This is the left half of a hand-launched glider's fuselage; it meets the right half on the centre plane. Measure y aft from a point 231 mm behind the nose, and z up from the belly's lowest point. Low down it houses a battery of 105 x 34 x 24 mm (y -170 to -65), which lifts out upward, rear end first, and a 12 mm boom leaves aft at z 36, y 198. High up it houses a camera around y 3 and a 30 mm motor on an axis at z 165, whose bulkhead closes the rear at y 213.5. The space between must stay narrow, yet pass leads. An 8 mm wing tube crosses at y 78, z 173, a wing fitting 14.6 x 7.7 mm enters at y 123, z 170, and a wing loom at y 100, z 172. Each wing lifts 34 N and the motor pushes with about 10 N. The motor's cooling air must get out. A hatch 132 mm long over the battery, one 177 mm long from y 15 to 192, through which the motor comes out forward and then up, and a dome over the camera close the shell, each with a gap of 0.3 mm to it. Inside, 3 mm plywood backs the glued seam and ties wing tube, motor bulkhead and boom together. It lands on grass in full sun, and 200 are needed a year.

Battery low, motor and wing high, and a narrow waist between: I make all three one shell, so no joint crosses the pylon. Split on the centre plane, the half opens sideways and can be formed from ASA sheet in one hollow tool, which 200 a year can pay for. ASA also stands sunlight.

The wall is 1.0 mm. The pylon narrows to 21 mm over both halves, which leaves 19 mm inside for leads. The edge stops 0.08 mm short of the centre plane, as half a bond line.

All openings are routed from the side after forming. The battery's is 132.6 mm long, with a notch in its rim for a fingernail. A second opening above lets the motor out, and the front is cut down to z 170 round the camera. The 8.3 mm hole for the wing tube and the slot for the fitting set the wing's height and angle. A 30 x 6.4 mm slot under the motor lets the air out.

CAD program (CadQuery, mm):

```python
"""Left fuselage half."""

import math
import cadquery as cq

GLUE = 0.15  # bond line to a wing skin or a printed piece
SEAM = 0.08  # half the bond line between two formed shells
WALL = 1.0
BOOM_Z = 36
LOWER_END, UPPER_END = 198, 215
BULKHEAD_FLANGE = 1.5
LOWER_POD = ((-231, 2, 21, 23, 25, 2), (-228, 6, 16, 23, 29, 2), (-219, 10.5, 11, 23, 34, 2), (-195, 16.5, 5, 24, 43, 2.1), (-160, 21.5, 1, 26, 51, 2.3),
             (-100, 24, 0, 30, 61, 2.3), (-30, 24, 2, 34, 66, 2.3), (40, 21, 10, 36, 64, 2.2), (110, 14.5, 19, 36, 56, 2.1), (170, 9, 26.5, 36, 46, 2),
             (198, 7.15, 28.85, 36, 43.15, 2), (204, 6.95, 29.05, 36, 42.95, 2))
UPPER_POD = ((-38, 2.5, 168, 170, 173, 2), (-35, 12, 160, 170, 186, 2), (-26, 22, 152, 170, 199, 2.1), (-8, 29, 146, 170, 210, 2.2), (15, 31, 144, 170, 212, 2.2),
             (80, 29.5, 144, 171, 209, 2.2), (140, 26, 144, 169, 201, 2.2), (190, 22, 145, 166, 191, 2.1), (215, 20, 145, 165, 185, 2), (225, 19.2, 145, 164.6, 182.6, 2))
PYLON = ((38, -18, 193, 16), (52, -10, 188, 16), (66, 5, 183, 12.5), (84, 13, 181, 11), (105, 16, 182, 10.5), (125, 15, 184, 11), (141, 10, 187, 13), (156, 2, 193, 17))
PYLON_SECTION = ((0, 0), (0.008, 0.24), (0.035, 0.5), (0.1, 0.78), (0.2, 0.96), (0.32, 1), (0.48, 0.92), (0.64, 0.75), (0.8, 0.52), (0.92, 0.33), (0.975, 0.24), (0.994, 0.14), (1, 0))
PYLON_TOP = PYLON[-1][0]
LOWER_HATCH = (-161, 41, 4.5, 132, 14)
UPPER_HATCH = (15.3, 192, -4.5, 177, 8)
HATCH_GAP = 0.3
HATCH_CORNER = 3
SEAT_Z, DOME_END = 170, 15
NAIL_NOTCH, NAIL_DEPTH = (98, 112), 2.5  # in the rim under the battery hatch
AIR_OUTLET = ((177, 207), (148.3, 154.7))  # under the motor
JOINER_HOLE = 8.3
LOOM_HOLE = 7
ROOT_X = 40
HINGE_Y = 156
ROOT_Z = 167
INNER_DIHEDRAL = 2.5
SPAR_Y = -78
SPAR_Z = 6.4
PLUG_AT = (-56, 5.5)
TONGUE_AT = (-33, 4)
TONGUE_W = 10
CHANNEL_W, CHANNEL_Z = TONGUE_W + 4.6, (-0.2, 7.5)
CUT = 50  # reach of the side cuts


def sin(a): return math.sin(math.radians(a))


def cos(a): return math.cos(math.radians(a))


def tan(a): return math.tan(math.radians(a))


def at(place, x=0, y=0, z=0):
    """A point of a frame, in the product."""
    return (place * cq.Location((x, y, z))).toTuple()[0]


INNER = cq.Location((ROOT_X, HINGE_Y, ROOT_Z), (0, 1, 0), -INNER_DIHEDRAL)


def running_total(steps):
    """The sums of the steps so far, from 0."""
    totals = [0]
    for step in steps:
        totals.append(totals[-1] + step)
    return totals


def faired(keys, rows, key):
    """The row at key, on curves that pass through the given rows and never overshoot them."""
    steps = [b - a for a, b in zip(keys, keys[1:])]
    rates = [[(v - u) / h for u, v in zip(a, b)] for a, b, h in zip(rows, rows[1:], steps)]
    slopes = [rates[0], *([2 * p * q / (p + q) if p * q > 0 else 0 for p, q in zip(a, b)] for a, b in zip(rates, rates[1:])), rates[-1]]
    k = min(max(sum(start <= key for start in keys) - 1, 0), len(steps) - 1)
    t, h = (key - keys[k]) / steps[k], steps[k]
    return [(1 + 2 * t) * (1 - t) ** 2 * a + t * (1 - t) ** 2 * h * p + t * t * (3 - 2 * t) * b + t * t * (t - 1) * h * q
            for a, b, p, q in zip(rows[k], rows[k + 1], slopes[k], slopes[k + 1])]


def spread(a, b, count):
    return [a + (b - a) * k / (count - 1) for k in range(count)]


def inward(points, inset):
    """A clockwise run of plane points, moved inward by inset. Its first and last points have their neighbours given."""
    moved = []
    for before, point, after in zip(points, points[1:], points[2:]):
        a, b = cq.Vector(point) - cq.Vector(before), cq.Vector(after) - cq.Vector(point)
        along = (a.normalized() * b.Length + b.normalized() * a.Length).normalized()
        moved.append((point[0] + inset * along.y, point[1] - inset * along.x))
    return moved


def pod_stations(rows, inset=0):
    """Close stations through a pod's rows, inset square to its surface."""
    keys = running_total(math.hypot(b[0] - a[0], 2.5 * (b[1] - a[1])) for a, b in zip(rows, rows[1:]))
    stations = []
    for key in spread(0, keys[-1], max(round(keys[-1] / 14), 16)):
        y, half, low, mid, high, full = faired(keys, rows, key)
        a, b = faired(keys, rows, key - 0.5), faired(keys, rows, key + 0.5)
        slopes = [(b[i] - a[i]) / (b[0] - a[0]) * sign for i, sign in ((1, 1), (2, -1), (4, 1))]
        aft = slopes[0] / math.hypot(1, slopes[0])
        side, under, over = (inset * (math.hypot(1, m) - m * aft) for m in slopes)
        stations.append((y + inset * aft, half - side, low + under, mid, high - over, full))
    return stations


def pod_section(y, half, low, mid, high, full):
    turns = [180 + 15 * k for k in range(24)]
    reach = [(abs(cos(t)) ** full + abs(sin(t)) ** full) ** (-1 / full) for t in turns]
    points = [cq.Vector(half * r * cos(t), y, mid + r * sin(t) * (high - mid if sin(t) > 0 else mid - low)) for t, r in zip(turns, reach)]
    return cq.Wire.assembleEdges([cq.Edge.makeSpline(points, periodic=True, parameters=list(range(25)))])


def pod(rows, inset=0):
    return cq.Solid.makeLoft([pod_section(*station) for station in pod_stations(rows, inset)])


def pod_at(rows, y, inset):
    stations = pod_stations(rows, inset)
    return faired([s[0] for s in stations], stations, y)


def half_width(rows, point, inset):
    _, y, z = point
    _, half, low, mid, high, full = pod_at(rows, y, inset)
    rise = abs(z - mid) / (high - mid if z > mid else mid - low)
    return half * max(1 - rise ** full, 0) ** (1 / full)


def pylon(inset=0):
    sections = []
    for height in spread(PYLON[0][0], PYLON_TOP, 13):
        keys = [row[0] for row in PYLON]
        z, nose, tail, half = faired(keys, PYLON, height)
        sweep = (faired(keys, PYLON, height + 0.5)[1] - faired(keys, PYLON, height - 0.5)[1])
        nose += inset * (math.hypot(1, sweep) - 1)
        side = [(nose + u * (tail - nose), v * half) for u, v in PYLON_SECTION]
        ring = side + [(y, -x) for y, x in side[-2:0:-1]]
        ring = inward([ring[-1], *ring, ring[0]], inset)
        knots = running_total(math.hypot(170 * (b[0] - a[0]), 11 * (b[1] - a[1])) for a, b in zip(PYLON_SECTION, PYLON_SECTION[1:]))
        knots += [2 * knots[-1] - k for k in knots[-2::-1]]
        start = 18  # the loft's seam lies on the right flank
        knots = knots[start:-1] + [knots[-1] + k for k in knots[:start + 1]]
        points = [cq.Vector(x, y, z) for y, x in ring[start:] + ring[:start]]
        sections.append(cq.Wire.assembleEdges([cq.Edge.makeSpline(points, periodic=True, parameters=knots)]))
    return cq.Solid.makeLoft(sections)


def hull(inset=0):
    """Both pods and the pylon as one body."""
    # The pylon flares into the pods, with no fillet at the crease
    return (
        cq.Workplane(obj=pod(LOWER_POD, inset))
        .union(cq.Workplane(obj=pylon(inset)))
        .union(cq.Workplane(obj=pod(UPPER_POD, inset)))
    )


def window(ys, zs, corner):
    return (
        cq.Workplane("YZ")
        .center(sum(ys) / 2, sum(zs) / 2)
        .rect(ys[1] - ys[0], zs[1] - zs[0])
        .extrude(CUT)
        .edges("|X")
        .fillet(corner)
    )


def on_hatch(hatch, opening):
    """An opening in a hatch's own frame, put in its place."""
    y, z, lean = hatch[:3]
    return opening.rotate((0, 0, 0), (1, 0, 0), lean).translate((0, y, z))


def hatch_opening(hatch, gap=0):
    """A hatch seen from the side, in its own frame."""
    length, rear = hatch[3:]
    lean = 40 * tan(min(hatch[2], 0))  # the top hatch's front edge is plumb, against the dome
    opening = (
        cq.Workplane("YZ")
        .polyline([(-gap, -gap), (length + gap, -gap), (length + gap, 40), (lean - gap, 40)])
        .close()
        .extrude(CUT)
        .edges("|X").edges("<Z").edges(">Y")
        .fillet(rear + gap)
    )
    if hatch is LOWER_HATCH:
        opening = opening.edges("|X").edges("<Z").edges("<Y").fillet(HATCH_CORNER + gap)
    return opening


def dome_opening(gap=0):
    """The dome seen from the side, in its own frame."""
    end = DOME_END - HATCH_GAP + gap
    return (
        cq.Workplane("YZ")
        .polyline([(-50, -gap), (end, -gap), (end, 60), (-50, 60)])
        .close()
        .extrude(CUT)
        .edges("|X").edges("<Z").edges(">Y")
        .fillet(HATCH_CORNER + gap)
    )


def fuselage_openings():
    """All that is routed out of a fuselage half."""
    def on_wall(y, z): return at(INNER, half_width(UPPER_POD, at(INNER, 0, y, z), WALL / 2) - ROOT_X, y, z)[1:]

    # the joiner and the root's channel set the wing's height and incidence
    joiner = cq.Workplane("YZ").center(*on_wall(SPAR_Y, SPAR_Z)).circle(JOINER_HOLE / 2).extrude(CUT)
    channel = (
        cq.Workplane("YZ")
        .center(*on_wall(TONGUE_AT[0], sum(CHANNEL_Z) / 2))
        .rect(CHANNEL_W + 2 * GLUE, CHANNEL_Z[1] - CHANNEL_Z[0] + 2 * GLUE)
        .extrude(CUT)
        .edges("|X")
        .fillet(3.2 + GLUE)
    )
    loom = cq.Workplane("YZ").center(*on_wall(*PLUG_AT)).circle(LOOM_HOLE / 2).extrude(CUT)  # wing loom

    return (
        on_hatch(LOWER_HATCH, hatch_opening(LOWER_HATCH, HATCH_GAP))
        .union(on_hatch(UPPER_HATCH, hatch_opening(UPPER_HATCH, HATCH_GAP)))
        .union(on_hatch(LOWER_HATCH, window(NAIL_NOTCH, (-HATCH_GAP - NAIL_DEPTH, 10), 3.2)))
        .union(dome_opening(HATCH_GAP).translate((0, 0, SEAT_Z + HATCH_GAP)))
        .union(window((DOME_END - 5, DOME_END + 5), (UPPER_HATCH[1] + 1, UPPER_HATCH[1] + 30), 1))
        .union(window((LOWER_END, LOWER_END + 20), (BOOM_Z - 20, BOOM_Z + 20), 4))
        .union(window(*AIR_OUTLET, 3.1))
        .union(joiner)
        .union(channel)
        .union(loom)
    )


def make_left_fuselage_half():
    end = UPPER_END - BULKHEAD_FLANGE - SEAM
    left = cq.Workplane(origin=(SEAM, end - 500, -10)).box(50, 500, 250, centered=False)
    return hull().cut(hull(WALL)).intersect(left).cut(fuselage_openings())


result = make_left_fuselage_half()
```
